- Top plate of a mantel clock's base. It is the visible floor under a glass cover, and hides the screw heads in the plate below.
- Datum: centre of the plate; x along the width, y to the back.
- Below: a flat plate, 200 × 131 mm, its ends bowed out by 3.5 mm. Don't overhang it. Its flush screw heads, in 4.4 mm countersinks, lie as far out as (±91.5, ±60).
- Four locating pegs of the cover, 5.6 mm in diameter, drop in at (±77.6, ±46.6) and must come out by hand.
- Two M3 screws at (±12, 28) clamp a bracket's foot on top, through both plates.
- A 6 mm plastic bush with wires comes up at (8, 8).
- The cover's flat frame, 176 × 109 mm, rests on it.
- Dry living room, handled with bare fingers. 10,000 a year.

The plate lies flat on another and is clamped to it, so it needs little stiffness of its own. I choose 1.2 mm brass C260 strip, blanked and pierced in a die, then lacquered against finger marks.

The outline is 196.6 × 128 mm with the same 3.5 mm bow. That leaves an even-looking step of 1.5 to 1.7 mm round the lower plate, and still covers the outermost countersinks by about 1.5 mm.

The peg holes are 6.0 mm, 0.2 mm clear all round: close enough to locate the cover, loose enough to lift off. The bracket's screws get 3.2 mm holes and the bush a 6.4 mm one. Even the smallest hole is over twice the thickness, which is kind to the punches. There are no other fixings, so the top stays plain.

The part in CadQuery (millimetres):

```python
"""Deck."""

import cadquery as cq

M2 = 2
M3 = 3
CLEAR = {M2: 2.2, M3: 3.2}
SHEET = 1.2
DECK = (94.8, 64, 3.5)
LEAD_X = 8
LEAD_Y = 8
LEAD_BUSH = 6
CASE_X = 80
CASE_Y = 49
POST_HOLE = 2.4
PEG_D = 5.6
PEG_PLAY = 0.4
FOOT_SCREW = (12, 28)


def both(x, y):
    return [(-x, y), (x, y)]


def corners(x, y):
    return [(-x, -y), (x, -y), (x, y), (-x, y)]


POST_SCREWS = corners(CASE_X - POST_HOLE, CASE_Y - POST_HOLE)
DECK_HOLES = [(PEG_D + PEG_PLAY, POST_SCREWS), (CLEAR[M3], both(*FOOT_SCREW)), (LEAD_BUSH + 0.4, [(LEAD_X, LEAD_Y)])]
outline = DECK
thickness = SHEET
holes = DECK_HOLES

x, y, bow = outline
plate = (
    cq.Workplane("XY")
    .moveTo(-x, -y)
    .lineTo(x, -y)
    .threePointArc((x + bow, 0), (x, y))
    .lineTo(-x, y)
    .threePointArc((-x - bow, 0), (-x, -y))
    .close()
    .extrude(thickness)
    .edges("|Z")
    .fillet(0.8)
)
for d, places in holes:
    plate = plate.faces(">Z").workplane(origin=(0, 0, 0)).pushPoints(places).hole(d)

result = plate
```
